Eight of these sheets form the sensor end of a motor's standing core, 4 mm deep in all. The magnets turn round the outside.

Measured from the core's axis, with 0 degrees on a tooth's middle:

- Flat magnet faces pass at radius 50.5 mm; the air gap is to be 0.5 mm.
- 27 coils, one to a tooth, lie between radii 34.2 and 46.3 mm. Each has an opening 5.58 mm wide, which also holds a 0.25 mm liner on both sides. They are wound in place from 0.53 mm strands.
- The carrier inside is 57.08 mm across, with a groove 4.1 mm wide at 180 degrees whose floor is at radius 27.3.
- Three pegs of 1.9 mm stand on a 64 mm circle, at 0, 120 and 240 degrees.
- Three sensors, 4.1 mm wide and 1.5 mm thick, sit at -40, 0 and +40 degrees, inside the core's outline.

The field alternates at 50 Hz. All 56 sheets of the core share 18 N m. We need 160,000 of these a year.

At 50 Hz, 0.5 mm M400-50A keeps the iron loss low, and 160,000 a year calls for stamping.

The air gap sets the outside at 100 mm. The bore is 57 mm, a press on the carrier. Teeth are 5 mm wide with parallel sides, which leaves the liners 0.04 mm of play on each side. Their tips spread to leave a 2 mm slot mouth, enough to let the strands in. The slots have round bottoms, and 4.3 mm of steel remains behind them.

Each sensor gets a notch 4.3 mm wide with its floor at radius 48.35, so the sensor stays just inside the outline. The notch is narrower than the tooth below it, so it leaves the tip's overhangs whole.

A tongue 4 mm wide and 1 mm high takes the torque. One sheet's share is 18 / 56 = 0.32 N m, or about 11 N at the tongue. Three 2 mm holes take the pegs.

The model, in build123d:

```python
"""Notched lamination."""

import math
from build123d import *

TEETH = 27
CORE_D = 100
CORE_BORE = 57
SHEET_T = 0.5
TOOTH_W = 5
SLOT_ROOT = 34.3  # centre of the slot's round bottom
SLOT_TOP = 47.8
SLOT_MOUTH = 2
SLOT_CORNER_R = 0.4
TOOTH_PITCH = 360 / TEETH
HALF_PITCH = math.radians(TOOTH_PITCH / 2)
SLOT_ROOT_R = SLOT_ROOT * math.sin(HALF_PITCH) - TOOTH_W / 2
TONGUE_W, TONGUE_H = 4, 1
PEGS = 3
PEG_PCD = 64
PEG_HOLE_D = 2
HALL_ANGLES = (-3 * TOOTH_PITCH, 0, 3 * TOOTH_PITCH)  # 120 electrical degrees apart
NOTCH_W, NOTCH_FLOOR = 4.3, 48.35


def polar(radius, degrees, z=0):
    return Vector(radius * math.cos(math.radians(degrees)), radius * math.sin(math.radians(degrees)), z)


def slot_half_width(along):
    return along * math.tan(HALF_PITCH) - TOOTH_W / 2 / math.cos(HALF_PITCH)


def slot_sketch(top, mouth=True):
    """One slot about +x: round bottom, the sides of two parallel teeth, and the mouth between their tips."""
    tangent = Vector(SLOT_ROOT, 0) + polar(SLOT_ROOT_R, 90 + TOOTH_PITCH / 2)
    side = [(tangent.X, tangent.Y), (top, slot_half_width(top))] + [(top, SLOT_MOUTH / 2), (CORE_D / 2 + 1, SLOT_MOUTH / 2)] * mouth
    with BuildSketch(mode=Mode.PRIVATE) as slot:
        with BuildLine():
            Polyline(*side, *[(x, -y) for x, y in reversed(side)])
            ThreePointArc((tangent.X, -tangent.Y), (SLOT_ROOT - SLOT_ROOT_R, 0), side[0])
        make_face()
        if mouth:
            fillet(slot.vertices().filter_by(lambda v: abs(v.X - top) < 0.01), SLOT_CORNER_R)
    return slot.sketch


notched = True

slot = slot_sketch(SLOT_TOP)
with BuildPart(mode=Mode.PRIVATE) as sheet:
    with BuildSketch():
        Circle(CORE_D / 2)
        Circle(CORE_BORE / 2, mode=Mode.SUBTRACT)
        with Locations((-CORE_BORE / 2, 0)):  # the tongue that takes the torque
            RectangleRounded(2 * TONGUE_H, TONGUE_W, SLOT_CORNER_R)
        with PolarLocations(0, TEETH, start_angle=TOOTH_PITCH / 2):
            add(slot, mode=Mode.SUBTRACT)
        with PolarLocations(PEG_PCD / 2, PEGS):
            Circle(PEG_HOLE_D / 2, mode=Mode.SUBTRACT)
        if notched:
            with Locations(*[Rot(0, 0, angle) * Pos(NOTCH_FLOOR, 0) for angle in HALL_ANGLES]):
                RectangleRounded(NOTCH_W, NOTCH_W, 0.25, align=(Align.MIN, Align.CENTER), mode=Mode.SUBTRACT)
    extrude(amount=SHEET_T)

result = sheet.part
```
